- Joins a mower's cutting disc to its motor shaft. 2,900 rpm; torque 0.23 N m at peak, with jolts from stones.
- Datum: the top face of the disc, on the axis; heights go up.
- The shaft is 8 mm across from 4.5 to 18 mm, with a 10 mm shoulder above. Its end is tapped M4. A flat, 3.3 mm from the axis, covers the lowest 10 mm.
- The disc has a raised ring of 48.2 mm bore, 2 mm high, and three 4.4 mm holes on a 36 mm circle, at 60°, 180° and 300°.
- Motor screw heads hang down to 16.5 mm, between 14 and 22 mm from the axis. A skirt of 26 mm inner radius begins at 9.7 mm.
- The disc must run true, and come off for service while this part stays on.
- Wet grass. 30,000 a year.

Running true decides the process: face, rim, bore and recess are turned in one chucking, so they share one axis. Aluminium 6061-T6 is light, takes threads and stands wet grass.

The flange is 48 mm across, which fits the disc's ring with 0.1 mm all round. It is 11 mm thick, so three M4 threads have ample depth and a radial screw has room. Above it a 20 mm boss rises to 18 mm and meets the shaft's shoulder, passing inside the motor's screw heads.

In the underside a recess, 13 mm across and 4 mm deep, takes a washer and a screw in the shaft's end. The shaft stops 0.5 mm short of the recess's floor, so the screw clamps the hub and not the shaft.

An M4 set screw at 7 mm height bears on the flat and carries the torque. It lies at 0°, midway between two disc screws.

The part in CadQuery (millimetres):

```python
"""Disc hub. An end screw in the recess draws it against the shaft's shoulder."""

import cadquery as cq

HUB_PCD = 36
HUB_D, HUB_FLANGE_T, HUB_BOSS_D, HUB_H, HUB_RECESS, SET_SCREW_X, SET_SCREW_Z = 48, 11, 20, 18, (13, 4), 16, 7
MOTOR_SHAFT_D = 8


def rod(d, x0, x1):
    return cq.Workplane("YZ", origin=(x0, 0, SET_SCREW_Z)).circle(d / 2).extrude(x1 - x0)


recess, depth = HUB_RECESS
hub = (
    cq.Workplane("XZ")
    .polyline([
        (MOTOR_SHAFT_D / 2, depth), (recess / 2, depth), (recess / 2, 0), (HUB_D / 2 - 0.5, 0), (HUB_D / 2, 0.5), (HUB_D / 2, HUB_FLANGE_T),
        (HUB_BOSS_D / 2, HUB_FLANGE_T), (HUB_BOSS_D / 2, HUB_H - 0.5), (HUB_BOSS_D / 2 - 0.5, HUB_H), (MOTOR_SHAFT_D / 2, HUB_H),
    ])
    .close()
    .revolve(360, (0, 0), (0, 1))
)
bores = cq.Workplane("XY").polarArray(HUB_PCD / 2, 60, 360, 3).circle(4 / 2).extrude(HUB_FLANGE_T)
hub = hub.cut(bores).cut(rod(4, 0, HUB_D))  # tapped M4
hub = hub.cut(rod(4.2, SET_SCREW_X, HUB_D))

result = hub
```
